- Holds a chain-drive gearmotor in a vehicle's frame and lets its chain be tensioned. All sizes from the motor's axis, in mm.
- Motor: 90 square face, four M8 threads on a 73.5 square. Its 57.8 sprocket must pass through with the motor.
- Tensioning: 8 of travel, along a line that rises outboard at 41.5°.
- Below: a steel box, its flat top 118 under the axis, from 57 inboard to 123 outboard.
- Outboard: a steel side wall, 153 away.
- Above: the deck's underside, 66 up.
- Peak torque 26 N m; chain pull 980 N, centred 23 from the motor's face.
- Dry hall with card dust; 200 a year.

A flat plate can stand on the box and butt against the side wall, held along two edges. It is laser-cut from 6.35 mm S235 and needs no bend. It measures 210 by 174 mm and ends inboard where the box's flat top ends, so 180 mm of its foot stands on the box and can be welded there. Its top stays 10 mm under the deck.

The middle opening is a slot 61.8 mm wide, 2 mm clear of the sprocket on each side. The motor can go in with its sprocket already fitted. Four 9 mm slots for the screws run parallel to it, with the same 8 mm of travel.

Two of the screws lie almost on the line of travel. There 8.6 mm of plate remains between the slots, the narrowest place.

At peak each screw has to hold at most 26 / (4 x 0.052) + 980 / 4 = 370 N. An M8 clamped with 15 kN holds about 2.2 kN by friction, so the slots need no stop.

CAD program (FreeCAD, mm):

```python
"""Motor wall. Carries the roller motor, which slides along its chain in the slots."""

from math import cos, pi, radians, sin
import FreeCAD as App
import Part
from FreeCAD import Vector

FRAME_T = 3.04
PAD_T = 6.35
PAD_R = 10
CLEARANCE = {3: 3.4, 4: 4.5, 5: 5.5, 6: 6.6, 8: 9, 10: 11, 12: 12.5, 16: 17, 22: 22.5}  # holes for screws and panel fittings
FRAME_TOP = 320
WALL_X = 593
CASTER_X = 470
CASTER_H = 130
CASTER_BOX_W = 200
CHAIN_PITCH = 12.7
CHAIN_ROLLER = 8.51
ROLLERS, ROLLER_PITCH, ROLLER_D, ROLLER_TOP = 8, 12.5 * CHAIN_PITCH, 50.8, 385
ROLLER_TEETH = 13
GEARMOTOR_HOLES = 73.5
TENSION = 8
ROLLER_Z = ROLLER_TOP - ROLLER_D / 2
ROLLER_X = [(k - (ROLLERS - 1) / 2) * ROLLER_PITCH for k in range(ROLLERS)]
CHAIN_ANGLE = 1.5 * 360 / ROLLER_TEETH  # rise of the motor's chain
GEARMOTOR_X, GEARMOTOR_Z = ROLLER_X[-1] - ROLLER_PITCH * cos(radians(CHAIN_ANGLE)), ROLLER_Z - ROLLER_PITCH * sin(radians(CHAIN_ANGLE))
SIDES = (-1, 1)


def grid(across, along):
    return [(a * across / 2, b * along / 2) for a in SIDES for b in SIDES]


def pitch_radius(teeth):
    return CHAIN_PITCH / 2 / sin(pi / teeth)


def tip_radius(teeth):
    return round(pitch_radius(teeth) + 0.28 * CHAIN_ROLLER, 1)


def slot(x, y, travel, width):
    c, r = travel / 2, width / 2
    outline = Part.Wire([
        Part.LineSegment(Vector(-c, -r, 0), Vector(c, -r, 0)).toShape(),
        Part.Arc(Vector(c, -r, 0), Vector(c + r, 0, 0), Vector(c, r, 0)).toShape(),
        Part.LineSegment(Vector(c, r, 0), Vector(-c, r, 0)).toShape(),
        Part.Arc(Vector(-c, r, 0), Vector(-c - r, 0, 0), Vector(-c, -r, 0)).toShape(),
    ])
    solid = Part.Face(outline).extrude(Vector(0, 0, PAD_T))
    solid.Placement = App.Placement(Vector(x, y, 0), App.Rotation(Vector(0, 0, 1), -CHAIN_ANGLE))
    return solid


foot, top = CASTER_H + PAD_T - GEARMOTOR_Z, FRAME_TOP - 10 - GEARMOTOR_Z
wall, inner = GEARMOTOR_X - WALL_X + FRAME_T, GEARMOTOR_X - CASTER_X + CASTER_BOX_W / 2 - PAD_R
plate = Part.makeBox(inner - wall, top - foot, PAD_T, Vector(wall, foot, 0))
plate = plate.cut(slot(0, 0, TENSION, 2 * tip_radius(ROLLER_TEETH) + 4))
for x, y in grid(GEARMOTOR_HOLES, GEARMOTOR_HOLES):
    plate = plate.cut(slot(x, y, TENSION, CLEARANCE[8]))

result = plate
Part.show(result)
```
